- What it does: spreads a cage's two side flaps so that a pluggable module can be drawn out.
- Axes in mm: x rearward from the module's nose shoulder, y from the middle, z up.
- Motion: 2.1 forward and back, against about 10 N.
- Flaps: ends at x 19.6, to be lifted from y 8.5 to 9.17.
- Body sides: y 8.65 up to x 10.6, sloping to a flat at 8.05 from x 17 to 22.8. Behind x 19.6 only z 5.5 to 8.1 is open.
- Body lugs: x 3 to 7.2; z 4.1 to 5.5, 6.9 to 7.9, 9.2 to 10.
- Nose: half-width 7.9, top z 12.3.
- Fixed pins: 1.2 diameter at x −15, z 10.8; they stop the travel.
- Drive studs: 1.1 diameter at x −15.7, z 8.5.
- Lid: track y 7.9 to 8.7, up to z 10.7; side tab x −3.9 to −0.9, above z 8.5.
- 200,000 a year.

Two long thin arms that must move together suggest one stamped and folded strip: 304 stainless, 0.4 mm thick, bent to a 0.4 mm inside radius. A yoke over the nose joins the arms.

Each arm runs at y 9.15 outside, within the body's width, then dips to about 8.5 where the flap rests. Behind the dip a crest rises to 9.2, at x 20.8 to 21.7. A 2 mm stroke brings it under the flap's end and lifts the flap clear. Only a narrow tip, 2.2 mm high, passes through the opening behind x 19.6.

The slots on the fixed pins are 1.4 mm wide with end centres 2.0 apart. With 0.1 mm of play at the end, they stop the slider at 2.1. A window and two edge notches clear the lugs and tab over the stroke and guide the arm in height. A small ear on each arm runs in the lid's track and keeps the arm from springing outward. The stud holes match the studs, with no play.

The part in CadQuery (millimetres):

```python
"""Slider."""

import cadquery as cq

WIDTH = 18.35
STOP_X = 49.2  # stop face; the standard asks 48.2 or more from the nose
LATCH_X = STOP_X - 29.6
SEAM_Z = 10.0
CHEEK_Y = 7.9
POCKET_Y = 8.05
LUG_X = (3.0, 7.2)
TAB_X = (-3.9, -0.9)
SHEET = 0.4
BEND_R = 0.4
PLAY, CUT_PLAY = 0.1, 0.2  # at cast and moulded faces, at punched edges
STROKE = 2.1
REACH = 2.4
PIVOT_X, PIVOT_Z = -15.0, 10.8
PIN_D = 1.2
STUD_AT = (-0.7, -2.3)
STUD_D = 1.1
EYE_D = PIN_D + CUT_PLAY
YOKE_X, YOKE_Z, YOKE_Y = (-18.3, -10.6), 12.9, CHEEK_Y + PLAY + SHEET
TIE_Y, TIE_NOTCH = 2.5, 0.6  # notches in the yoke's edge, where it left the strip
ARM_Y, ARM_Z, ARM_END, TIP_Z, TIP_END = 9.15, (4.6, SEAM_Z - CUT_PLAY), 19.3, (5.7, 7.9), 22.3
DIP_X, DIP_Y, CREST_X, TIP_Y, END_Y = LATCH_X + 0.25, POCKET_Y + SHEET, (20.8, 21.7), 9.2, 8.85
EAR_X = (ARM_END - 1, ARM_END)
EAR_Z = 10.5
SLOT_X, SLOT_Z = (2.1, LUG_X[1] + REACH), (6.7, 8.1)
PIN_WAY = PIVOT_X, PIVOT_X + STROKE - CUT_PLAY / 2  # the slot's end on the pin is the slider's outer stop
TAB_WAY = TAB_X[0] - CUT_PLAY, TAB_X[1] + REACH
ARM_PATH = [(x, y - SHEET / 2) for x, y in [
    (YOKE_X[0], YOKE_Y), (-10.1, YOKE_Y), (-8.6, ARM_Y), (13.0, ARM_Y), (DIP_X, DIP_Y),
    (CREST_X[0], TIP_Y), (CREST_X[1], TIP_Y), (TIP_END, END_Y)]]
ARM_OUTLINE = [
    (YOKE_X[0], 9.6, 1), (-16.0, 6.9, 0.8), (-9.6, 6.9, 0.5), (-9.6, ARM_Z[0], 0.3),
    (-7.9, ARM_Z[0], 0.3), (-5.3, 3.1, 0.3), (-4.4, ARM_Z[0], 0.3),
    (SLOT_X[0], ARM_Z[0], 0.2), (SLOT_X[0], 5.7, 0.3), (SLOT_X[1], 5.7, 0.3), (SLOT_X[1], ARM_Z[0], 0.2),
    (ARM_END, ARM_Z[0], 0.3), (ARM_END, TIP_Z[0], 0.2), (TIP_END, TIP_Z[0], 0.3),
    (TIP_END, TIP_Z[1], 0.3), (ARM_END, TIP_Z[1], 0.2), (ARM_END, EAR_Z, 0.2), (EAR_X[0], EAR_Z, 0.2), (EAR_X[0], ARM_Z[1], 0.2),
    (SLOT_X[1], ARM_Z[1], 0.2), (SLOT_X[1], 9.0, 0.3), (TAB_WAY[1], 9.0, 0.2), (TAB_WAY[1], 8.3, 0.2),
    (TAB_WAY[0], 8.3, 0.2), (TAB_WAY[0], ARM_Z[1], 0.3), (YOKE_X[1], ARM_Z[1], 0.4)]


def outline(points):
    """A polygon of (u, v) or (u, v, corner radius)."""
    corners = [p[:2] for p in points]
    s = cq.Sketch().polygon([*corners, corners[0]])
    for u, v, radius in (p for p in points if len(p) == 3):
        s = s.reset().vertices(cq.selectors.NearestToPointSelector((u, v, 0))).fillet(radius)
    return s.reset()


def channel(half_width, web_z, end_z, thickness, radius):
    """Half of a bent U, as a section across x: its web's outside lies at web_z."""
    inner_z = web_z + (thickness if end_z > web_z else -thickness)
    return outline([(0, web_z), (-half_width, web_z, radius + thickness), (-half_width, end_z), (thickness - half_width, end_z),
                    (thickness - half_width, inner_z, radius), (0, inner_z)])


bend_z = YOKE_Z - SHEET - BEND_R

# the arm in plan
path = cq.Wire.makePolygon([cq.Vector(x, -y, 0) for x, y in ARM_PATH]).fillet(BEND_R + SHEET / 2)
arm = cq.Workplane("XY").newObject(path.offset2D(SHEET / 2)).toPending().extrude(bend_z)

# the arm from the side
side = (
    cq.Workplane("XZ")
    .placeSketch(outline([(YOKE_X[0], bend_z), *ARM_OUTLINE, (YOKE_X[1], bend_z)]))
    .extrude(WIDTH)
)
window = (
    cq.Workplane("XZ")
    .center(sum(SLOT_X) / 2, sum(SLOT_Z) / 2)
    .rect(SLOT_X[1] - SLOT_X[0], SLOT_Z[1] - SLOT_Z[0])
    .extrude(WIDTH)
    .edges("|Y")
    .fillet(0.4)
)
pin_slot = (
    cq.Workplane("XZ")
    .center(sum(PIN_WAY) / 2, PIVOT_Z)
    .slot2D(PIN_WAY[1] - PIN_WAY[0] + EYE_D, EYE_D)
    .extrude(WIDTH)
)
stud_hole = (
    cq.Workplane("XZ")
    .center(PIVOT_X + STUD_AT[0], PIVOT_Z + STUD_AT[1])
    .circle(STUD_D / 2)
    .extrude(WIDTH)
)
arm = arm.intersect(side).cut(window).cut(pin_slot).cut(stud_hole)

# yoke
yoke = (
    cq.Workplane("YZ")
    .workplane(offset=YOKE_X[0])
    .placeSketch(channel(YOKE_Y, YOKE_Z, bend_z - PLAY, SHEET, BEND_R))
    .extrude(YOKE_X[1] - YOKE_X[0])
)
notch = (
    cq.Workplane("XY", origin=(YOKE_X[1], -TIE_Y, YOKE_Z - SHEET))
    .circle(TIE_NOTCH / 2)
    .extrude(SHEET)
)

result = arm.union(yoke).cut(notch).mirror("XZ", union=True)
```
